Two seats stand side by side in an aircraft cockpit, and their rear mountings and belts need one common crossmember. It crosses three aluminium keels at 0 and ±260 mm from the craft's centreline. The seats' undersides lie 102 mm above the keels, on threaded bosses 22 mm tall. Eight belt anchor bosses, 22 mm in diameter, lie fore and aft, 40 mm above the keels, at ±25, ±150, ±350 and ±475 mm. In a hard landing one anchorage may pull with 1,330 N. Water can reach the cockpit floor. Ten are built a year.

The heights settle the section: 102 mm less the 22 mm seat bosses leaves 80 mm. I take 6061-T6 box, 80 mm high, 40 mm wide and 3 mm thick, which welds directly to the keels.

The worst bending is at the last keel, as two anchorages of one occupant's belt lie beyond it, by 475 − 260 = 215 mm and 350 − 260 = 90 mm. If the belt pulls both forward, the rail's weaker way, 1,330 × (215 + 90) = 406 N m acts there on a section modulus of about 9,000 mm³, giving 45 MPa. That is well within what the metal bears beside a weld.

A 3 mm wall can't hold a belt bolt's thread. The eight 22 mm holes therefore pass through both walls, so each boss can be welded front and back. They lie at mid-height, where the seats' weight stresses the rail least.

The rail is 1,000 mm long, which leaves 14 mm of metal outside the last holes. Saw, drill, weld and paint are all it needs.

The part in FreeCAD (millimetres):

```python
"""Rear seat rail. The origin is its middle, on the craft's centreline and 40 above the keels."""

import FreeCAD as App
import Part
from FreeCAD import Vector

BOX_CORNER_R = 0.5
BEAM = 40
KEEL_WALL = 3
RAIL_H = 80
REAR_RAIL_L = 1000
SEAT_X = 250
SEAT_W = 440
BOSS_D = 22
BELT_X = 100
LAP_X = SEAT_W / 2 + 5


def rounded_bar(length, w, h, r):
    """A bar along x, centred on the origin, with its long edges rounded."""
    bar = Part.makeBox(length, w, h, Vector(-length / 2, -w / 2, -h / 2))
    return bar.makeFillet(r, [e for e in bar.Edges if e.BoundBox.XLength > length / 2])


BELT_BOLT_X, BELT_EYE_X = ([SEAT_X * seat + x * side for seat in (-1, 1) for side in (-1, 1)] for x in (BELT_X, LAP_X))


def seat_rail(length):
    outer = rounded_bar(length, BEAM, RAIL_H, KEEL_WALL + BOX_CORNER_R)
    inner = rounded_bar(length, BEAM - 2 * KEEL_WALL, RAIL_H - 2 * KEEL_WALL, BOX_CORNER_R)
    return outer.cut(inner)


rail = seat_rail(REAR_RAIL_L)
holes = [
    Part.makeCylinder(BOSS_D / 2, BEAM + 2, Vector(x, -BEAM / 2 - 1, 0), Vector(0, 1, 0))
    for x in BELT_BOLT_X + BELT_EYE_X
]

result = rail.cut(holes)
Part.show(result)
```
